A motor's stator core is put together from twelve separately wound teeth. Until it sits in its housing, something at each end must keep the teeth in a circle and hold down their plastic end caps.

Measured from the core's end face and its axis:
- Each tooth has a 2.3 mm hole at radius 48, every 30°.
- Each end cap has a foot 1.2 mm high over that hole, with an open fork 2.3 mm wide.
- The caps' walls reach out to radius 46.6; the housing's bore begins at 49.5. Up to 8 mm of height is free.
- A wound tooth weighs about 0.25 kg and may see knocks of 10 g in handling.
- The housing goes on at 160 °C, and the part then stays in the potted winding for good. It must not conduct.

Needed: 6,000 a year.

Twelve holes in a circle suggest one ring with twelve pegs, pushed in from the end in one move. Ring and pegs come out of the mould together, so 6,000 a year need no assembly. PPS with 40% glass insulates and stays stiff at 160 °C.

The ring is 93.6 mm inside and 98.4 outside. That clears the caps' walls by about 0.2 mm and the housing by 0.3. It is 2.5 mm high and lies on the caps' feet.

Each peg is 1.8 mm thick and 5.2 mm long: 1.2 through the fork and 4 into the steel. In a 2.3 mm hole it has 0.25 mm of play all round, so the teeth, and not the ring, settle the circle; adhesive fills the play. A 10 g knock on a tooth puts about 12 N on each of its two pegs, or 5 MPa in shear. Bending counts for more: with the force halfway down the 4 mm in the steel, 3.2 mm from the ring, it comes to about 70 MPa, of some 150 that the plastic bears when cold. The tips taper, to find twelve holes at once.

The model, in build123d:

```python
"""Retaining ring. z = 0 is its underside, which lies on the caps' feet, 1.2 mm above the core's end face; the pegs point to -z."""

import math
from build123d import *

TEETH = 12
PEG_R = 48
PEG_D = 1.8
PEG_L = 4
CAP_FOOT = (49.2, 8, 1.2)
RING_ID, RING_OD, RING_H = 93.6, 98.4, 2.5


def polygon(points, plane=Plane.XY):
    """A sketch through the points; a third number rounds that corner."""
    with BuildSketch() as flat:
        Polygon(*[p[:2] for p in points], align=None)
        for radius in {p[2] for p in points if len(p) > 2}:
            rounded = [p[:2] for p in points if p[2:] == (radius,)]
            fillet([v for v in flat.vertices() if any(math.dist((v.X, v.Y), p) < 1e-4 for p in rounded)], radius)
    face = flat.sketch.faces()[0]
    return plane * (face if face.normal_at().Z > 0 else -face)


def spin(points, mode=Mode.ADD):
    revolve(polygon(points, Plane.XZ), Axis.Z, mode=mode)


def band(r0, r1, z0, z1, mode=Mode.ADD):
    spin([(r0, z0), (r1, z0), (r1, z1), (r0, z1)], mode)


def make_peg():
    length = CAP_FOOT[2] + PEG_L
    with BuildPart() as peg:
        spin([(0, 0), (PEG_D / 2, 0), (PEG_D / 2 - 0.05, 0.4 - length), (PEG_D / 2 - 0.35, -length), (0, -length)])
    return peg.part


with BuildPart() as ring:
    band(RING_ID / 2, RING_OD / 2, 0, RING_H)
    with PolarLocations(PEG_R, TEETH):
        add(make_peg())

result = ring.part
```
